- Joins a castor to the underside of a vacuum pump that is rolled in under a process chamber. There are four to a pump, so 1,200 a year.
- Above: the base's flat underside, with an M8 thread 19 mm deep.
- Below: a castor 46 mm high with an M8 × 15 mm stem. Its wheels trail 13 mm behind the stem.
- The pump's inlet face is 319 mm above that underside and may stand at most 480 mm above the floor.
- The pump's lowest part hangs 56 mm below the underside and needs room over cables and door sills.
- Load: the pump weighs 70 kg. On an uneven floor two opposite castors carry it all, about 350 N each.
- Indoors, wiped clean. Fitted and removed with a spanner.

Height comes first. A post of 55 mm on a 46 mm castor puts the underside at 101 mm. The lowest part then clears the floor by 45 mm, and the inlet is at 420 mm, under the 480 mm limit.

The post is turned from 20 mm hexagon bar, so the spanner flats come with the stock. Stainless 303 cuts easily and needs no plating.

The top is a 16 mm long M8 stud over a round shoulder of 19 mm. The trailing wheel bends the post with 350 × 13 = 4,550 N mm. Across the shoulder, about 9 mm from centre to edge, that pulls the stud with some 500 N. Its weakest section, a 6.2 mm thread relief, then bears 500 / 30 = 17 MPa, besides the tightening. The relief also lets the shoulder seat fully.

A wheel that catches on a door sill loads the stud far more. If it stops a push of 300 N, at most 101 mm below the shoulder, that adds 300 × 101 = 30,300 N mm. With the trail's 4,550 N mm the pull is 34,850 / 9 = 3,900 N, or 130 MPa in the relief. Stainless 303 yields at 190 MPa or more, so the stud holds. The tightening hardly adds to this, since the pull first relieves the shoulder.

The lower end has an M8 thread 17 mm deep, so the castor's 15 mm stem does not bottom.

The model, in OpenSCAD:

```openscad
// Post.

$fn = 96;

// M8 thread
M = 8;
PITCH = 1.25;
CORE = 6.8;

EDGE = 0.5;
CASTOR_H = 46;
BASE_Z = 101;
POST_AF = 20;
POST_NECK_D = 19;
POST_NECK_H = 20;
POST_STUD = 16;
POST_TAP = 17;
POST_H = BASE_Z - CASTOR_H;
RELIEF_D = 6.2;  // under the post's stud
RELIEF_W = 2.5;
FOOT_CHAMFER = 2;
STUD_CHAMFER = 1;
eps = 0.01;

// What a 118 degree drill takes away.
module drilled(d, depth) {
    rotate_extrude()
        polygon([[0, eps], [0, -depth - 0.3 * d], [d / 2, -depth], [d / 2, eps]]);
}

module tap_hole(m, depth) {
    drilled(CORE, depth + 3 * PITCH);
    translate([0, 0, -depth])
        cylinder(d = m, h = depth + eps);
}

module hexagon(across, z0, z1) {
    translate([0, 0, z0])
        cylinder(r = across / 2 / cos(30), h = z1 - z0, $fn = 6);
}

// Half the turned section, as [r, z]
POST = [
    [0, -POST_H],
    [0.6 * POST_AF - FOOT_CHAMFER, -POST_H],
    [0.6 * POST_AF, -POST_H + FOOT_CHAMFER],
    [0.6 * POST_AF, -POST_NECK_H - 1.5],
    [POST_NECK_D / 2, -POST_NECK_H],
    [POST_NECK_D / 2, -EDGE],
    [POST_NECK_D / 2 - EDGE, 0],
    [RELIEF_D / 2, 0],
    [RELIEF_D / 2, RELIEF_W],
    [M / 2, RELIEF_W],
    [M / 2, POST_STUD - STUD_CHAMFER],
    [M / 2 - STUD_CHAMFER, POST_STUD],
    [0, POST_STUD]
];

module post() {
    difference() {
        intersection() {
            hexagon(POST_AF, -POST_H, POST_STUD);
            rotate_extrude() polygon(POST);
        }
        translate([0, 0, -POST_H])
            rotate([180, 0, 0])
                tap_hole(M, POST_TAP);
    }
}

post();
```
